- Closes the terminal chamber of a 16 A, IP44 cable coupler, serves as its hand grip and carries the cord gland.
- Datum: the front housing's shoulder; z runs back along the axis.
- Front: an 18 mm spigot with three right-hand turns, 36 mm over the crests, 34.5 mm at the root, pitch 3, starting at z 1.6. Its O-ring at z 16 needs a 34 mm bore.
- A 7 mm square snap-in lock passes through the wall at z 10, 47 degrees clockwise of the thread's start seen from behind.
- Live screw heads reach radius 15.6 at z 18 to 24.
- Rear: a nut with a 32 x 3 inside thread, whose bore runs 13 mm past the gland's seat. The clamping cage is 26.3 mm across, with a notch 3.3 wide and 3 high. Cord: up to 9.4 mm.
- Loads: 150 N pull, 5 N m from the nut.
- Room: 49 mm across, ending by z 90.
- 20,000 a year.

This is a grip, a seal bore and a gland body in one, so I mould it in PA6 V0, which insulates the live screws.

The bore narrows steadily toward the back, so one long core leaves through the front. The inside thread is 0.75 mm deep: it stretches the wall by 0.75 / 17.4 = 4.3% as it strips off, and no unscrewing core is needed. Behind the thread the bore drops to 34 mm for the O-ring. At the screw heads it still has radius 16.9, which leaves 1.3 mm.

The grip tapers from 41 to 38 mm, with walls near 3 mm. A 41 mm bead at its end stops the hand when it pulls.

The gland's seat lies at z 72 on a 2.5 mm floor with a 13 mm hole for the cord. The neck round it has a 26.6 mm bore, three outside turns and a 3 mm key that stops the cage from turning with the nut. It ends at z 80.

The lock's window is 7.2 mm square inside and 7.4 mm outside, with a small slot for a screwdriver.

CAD program (FreeCAD, mm):

```python
"""Rear housing."""

import math
import FreeCAD as App
import Part
from FreeCAD import Vector

DRAFT = 0.6
SLOPE = math.tan(math.radians(DRAFT))
PITCH, TURNS, THREAD_DEPTH, THREAD_PLAY = 3, 3, 0.75, 0.15
RIB_TIP, GROOVE_TIP = 0.9, 1.25
FLANK_SHIFT = 0.24  # tightened, a groove bears on the front flank of its rib
BODY_END = 41
SPIGOT_D = 36
SPIGOT_THREAD = 42.6
SEAL_BORE_R = 17  # smaller than the thread's crests, so that the O-ring passes them and the lock's window untouched
TOOTH_ROOT = 16.5
GRIP_R0, GRIP_R1, GRIP_L, GRIP_WALL = 20.5, 19, 62, 2.5
BEAD_R, BEAD_L = 20.5, 4.5
NECK_D, NECK_BORE_R, NECK_END, GLAND_SEAT, NECK_THREAD, NECK_START = 32, 13.3, 80, 72, 69.5, 90
ENTRY_R = 6.5
LOCK_ANGLE, LOCK_Z, LOCK_SIZE = -47, 10, 7
LOCK_BARB = 0.45
PRY_W, PRY_L, PRY_FLOOR = 3.2, 1, 19
PANEL_ARC, PANEL_R = 75, 19.8
KEY_W = 3
KEY_L = 3
BEAD_END, THREAD_END = GRIP_L + BEAD_L, SPIGOT_THREAD - BODY_END + TURNS * PITCH + 1
SPIGOT_R = SPIGOT_D / 2 - THREAD_DEPTH
GRIP_MINOR = SPIGOT_R + THREAD_PLAY
LOCK_END = LOCK_Z + LOCK_SIZE / 2 + LOCK_BARB + 0.2
GRIP_BORE = [(GRIP_MINOR + SLOPE * LOCK_END, 0), (GRIP_MINOR, LOCK_END), (SEAL_BORE_R + 0.02, LOCK_END + 0.9),
             (GRIP_R1 - GRIP_WALL - 0.2, BEAD_END - GRIP_WALL - 0.5), (NECK_BORE_R, BEAD_END - GRIP_WALL),
             (NECK_BORE_R - 0.5, GLAND_SEAT - GRIP_WALL), (ENTRY_R + 0.5, GLAND_SEAT - GRIP_WALL), (ENTRY_R, GLAND_SEAT)]
ORIGIN, AXIS = Vector(0, 0, 0), Vector(0, 0, 1)


def outline(points):
    """A closed wire through points given as radius and z."""
    return Part.makePolygon([Vector(r, 0, z) for r, z in points + points[:1]])


def ring(shape, z):
    """The circular edge around the axis at z."""
    return min(shape.Edges, key=lambda edge: edge.CenterOfMass.distanceToPoint(Vector(0, 0, z)))


def helix(tip_r, tip, z, angle, turns):
    """Turns of a right-hand thread whose tip, tip wide, starts at tip_r, z and angle."""
    deep = THREAD_DEPTH + 0.3
    root = tip / 2 + deep * math.tan(math.radians(30))
    path = Part.makeHelix(PITCH, PITCH, tip_r)
    profile = outline([(tip_r - deep, -root), (tip_r + 0.02, -tip / 2), (tip_r - 0.02, tip / 2), (tip_r - deep, root)])
    turn = path.makePipeShell([profile], True, True).rotated(ORIGIN, AXIS, angle)
    return [turn.translated(Vector(0, 0, z + k * PITCH)) for k in range(turns)]


def threaded(blank, d, z, angle, length):
    """The inside thread for the rib that starts at z and angle."""
    r, first = d / 2 + THREAD_PLAY, (z + FLANK_SHIFT + 1.5) % PITCH - 1.5 - PITCH
    beyond = Part.makeBox(2 * d, 2 * d, 3 * PITCH, Vector(-d, -d, length + 1))
    part = blank
    for turn in helix(r, GROOVE_TIP, first, angle, math.ceil((length + 1 - first) / PITCH)):
        part = part.cut(turn.cut(beyond))
    return part


def flared(x, z, width, height, depth, angle):
    """A sharp-cornered block along +x from its centre at x and z, its sides opening by angle."""
    grow = 2 * depth * math.tan(math.radians(angle))
    sections = []
    for at, w, h in [(x, width, height), (x + depth, width + grow, height + grow)]:
        sections.append(Part.makePolygon([
            Vector(at, -w / 2, z - h / 2), Vector(at, w / 2, z - h / 2),
            Vector(at, w / 2, z + h / 2), Vector(at, -w / 2, z + h / 2),
            Vector(at, -w / 2, z - h / 2)]))
    return Part.makeLoft(sections, True, True)


root = NECK_D / 2 - THREAD_DEPTH
profile = outline(
    [(GRIP_R0, 0), (GRIP_R1, GRIP_L), (BEAD_R, GRIP_L + 1), (BEAD_R, BEAD_END - 0.3), (root, BEAD_END),
     (root, NECK_END - 0.4), (root - 0.4, NECK_END), (NECK_BORE_R + 0.1, NECK_END), (NECK_BORE_R, GLAND_SEAT),
     *reversed(GRIP_BORE)])
housing = Part.Face(profile).revolve(ORIGIN, AXIS, 360)
housing = housing.makeFillet(1, [ring(housing, GRIP_L + 1)])
housing = housing.makeFillet(1.2, [ring(housing, BEAD_END - 0.3)])

for rib in helix(NECK_D / 2, RIB_TIP, NECK_THREAD, NECK_START, TURNS):
    housing = housing.fuse(rib)

# keys the cage
key = Part.makeBox(2, KEY_W, KEY_L - 0.3, Vector(NECK_BORE_R - 1.5, -KEY_W / 2, GLAND_SEAT))
housing = housing.fuse(key)

# sunk panel beside the lock
profile = outline(
    [(PANEL_R, LOCK_Z - LOCK_SIZE / 2 + 0.5), (GRIP_R0 + 1, LOCK_Z - LOCK_SIZE / 2 - 1),
     (GRIP_R0 + 1, LOCK_Z + LOCK_SIZE / 2 + 1), (PANEL_R, LOCK_Z + LOCK_SIZE / 2 - 0.5)])
panel = Part.Face(profile).revolve(ORIGIN, AXIS, PANEL_ARC).rotated(ORIGIN, AXIS, -PANEL_ARC)
housing = housing.cut(panel)

housing = housing.cut(flared(TOOTH_ROOT, LOCK_Z, LOCK_SIZE + 0.15, LOCK_SIZE + 0.15, 2 * GRIP_WALL, 2))

# a screwdriver frees the lock's leg here
pry_h = LOCK_SIZE / 2 + PRY_L
housing = housing.cut(flared(PRY_FLOOR, LOCK_Z + pry_h / 2, PRY_W, pry_h, 2, 5))

result = threaded(housing, SPIGOT_D, SPIGOT_THREAD - BODY_END, -LOCK_ANGLE, THREAD_END)
Part.show(result)
```
